Water in a coil round a diffusion pump's shell cools the wall on which oil vapour condenses. The coil is made in lengths; this is the lowest. Heights are from the pump's foot, angles anticlockwise from the foreline, seen from above.

- Shell: 549.8 mm outside. The coil must lie on it so that it can be brazed.
- It comes onto the shell at −43°, 327 high, and climbs clockwise. A water tee, 15 mm across, takes 7 mm of its end and must clear the shell.
- It ends in a coupling for 12.7 mm tube, 15 mm outside, with sockets 10 deep either side of a 2 mm stop. The coupling's middle is at 97°, 427.7 high and 287.8 from the pump's axis.
- No part of the wall between may lie over 20 mm from the tube's line.
- 5.7 l/min of water at 4 bar, through at least 8 mm bore.
- The bender takes 6 m of tube.
- 150 a year.

Copper carries heat well, brazes to the steel shell and bends easily, so this is one piece of 12.7 mm copper tube. Its 1.5 mm wall leaves a 9.7 mm bore, where the water runs at 95,000 / 73.9 = 1,290 mm/s.

The two ends allow only certain amounts of winding. With 920° the pitch is 39.4 mm, and the wall is at most 19.7 mm from the tube's line. One turn less would make that 32 mm. One turn more would take 6.4 m of tube, and the bender stops at 6; this length needs 4.7.

At the start, a straight of 34 mm leads off the shell, so that the thicker tee just clears it. With 30 mm it would touch.

The coupling is thicker than the tube too, and on the coil's own radius it would cut 1.1 mm into the shell. So the upper end runs off straight for 63 mm, bends back 20° and finishes with 25 mm straight. This holds the coupling 5.4 mm clear.

The part in OpenSCAD (millimetres):

```openscad
// Bottom coil. The origin is the middle of the tube's lower end, where the water tee goes, and the tube
// sets off along +Z. The pump's axis is parallel to Y, at x = 281.3 and z = 34, and the pump's up is -Y.

$fn = 96;
ARC_STEP = 2;  // degrees of bend between rings of the tube's skin

BORE = 539.8;
WALL = 5;
R_OUT = BORE / 2 + WALL;
SOLDER_GAP = 0.05;
TUBE_D = 12.7;
TUBE_WALL = 1.5;
TUBE_BEND = 32;
COIL_R = R_OUT + TUBE_D / 2 + SOLDER_GAP;
COIL_LEAD = 34;
CLOSE_PITCH = 39.4;
COIL_ANGLE = 920;
BRIDGE_ANGLE = 20;  // the tube's upper end is bent to hold the coupling clear of the shell
BRIDGE_END = 25;
SLEEVE_STOP = 2;

function unit(v) = v / norm(v);

// Directions in the XZ plane: along the tube, and towards the centre of its bend
function heading(a) = [sin(a), 0, cos(a)];
function inward(a) = [cos(a), 0, -sin(a)];

function bend_end(p, a, angle, radius, pitch) =
    p + radius * (inward(a) - inward(a + angle)) + [0, pitch * angle / 360, 0];

// Points and directions on the arc that leaves p along s and ends at q, without p itself
function tangent_arc(p, s, q) =
    let (
        chord = q - p,
        side = chord - (chord * s) * s,
        n = unit(side),
        angle = 2 * atan2(norm(side), chord * s),
        radius = norm(chord) / (2 * sin(angle / 2)),
        steps = ceil(angle / ARC_STEP)
    )
    [for (k = [1 : steps])
        let (f = angle * k / steps)
        [p + radius * (s * sin(f) + n * (1 - cos(f))), s * cos(f) + n * sin(f)]];

// Two tangent arcs from a, along s, to b, along t
function arc_pair(a, s, b, t) =
    let (
        chord = b - a,
        along = chord * (s + t),
        leg = chord * chord / (along + norm([along, norm(s - t) * norm(chord)])),
        middle = a + (chord + (s - t) * leg) / 2,
        first = tangent_arc(a, s, middle)
    )
    concat(first, tangent_arc(middle, first[len(first) - 1][1], b));

// A helix whose pitch eases in and out over 4 degrees, as a chain of tangent arcs
function helix_arcs(p, angle, radius, pitch) =
    let (
        count = floor(angle / 60) + 1,
        marks = concat([0], [for (k = [0 : count]) 4 + (angle - 8) * k / count], [angle]),
        places = [for (mark = marks) bend_end(p, 0, mark, radius, pitch)],
        slope = pitch / (2 * PI * radius),
        ways = [for (mark = marks)
            unit(heading(mark) + [0, mark > 0 && mark < angle ? slope : 0, 0])]
    )
    [for (k = [0 : len(marks) - 2])
        each arc_pair(places[k], ways[k], places[k + 1], ways[k + 1])];

// The lead, the coil and the bridge to the next length
function centre_line() =
    let (
        ramp = ((COIL_R - TUBE_BEND) * sin(BRIDGE_ANGLE) - BRIDGE_END - SLEEVE_STOP / 2)
            / cos(BRIDGE_ANGLE),
        out = heading(COIL_ANGLE),
        last = heading(COIL_ANGLE + BRIDGE_ANGLE),
        coil_start = [0, 0, COIL_LEAD],
        coil_end = bend_end(coil_start, 0, COIL_ANGLE, COIL_R, -CLOSE_PITCH),
        bend_start = coil_end + ramp * out,
        bend_stop = bend_end(bend_start, COIL_ANGLE, BRIDGE_ANGLE, TUBE_BEND, 0)
    )
    concat(
        [[[0, 0, 0], heading(0)], [coil_start, heading(0)]],
        helix_arcs(coil_start, COIL_ANGLE, COIL_R, -CLOSE_PITCH),
        [[bend_start, out]],
        tangent_arc(bend_start, out, bend_stop),
        [[bend_stop + BRIDGE_END * last, last]]
    );

// A circle of points square to the path
function ring(station, r) =
    let (
        u = unit(cross([0, 1, 0], station[1])),
        w = cross(station[1], u)
    )
    [for (j = [0 : $fn - 1])
        station[0] + r * (u * cos(360 * j / $fn) + w * sin(360 * j / $fn))];

// The skin runs up the outside of the tube and back down its bore
module tube(path, d, wall) {
    n = len(path);
    points = concat(
        [for (i = [0 : n - 1]) each ring(path[i], d / 2)],
        [for (i = [n - 1 : -1 : 0]) each ring(path[i], d / 2 - wall)]
    );
    faces = [
        for (i = [0 : 2 * n - 1], j = [0 : $fn - 1])
            let (
                here = i * $fn,
                there = ((i + 1) % (2 * n)) * $fn,
                next = (j + 1) % $fn
            )
            each [
                [here + j, there + j, there + next],
                [here + j, there + next, here + next]
            ]
    ];
    polyhedron(points = points, faces = faces, convexity = 10);
}

tube(centre_line(), TUBE_D, TUBE_WALL);
```
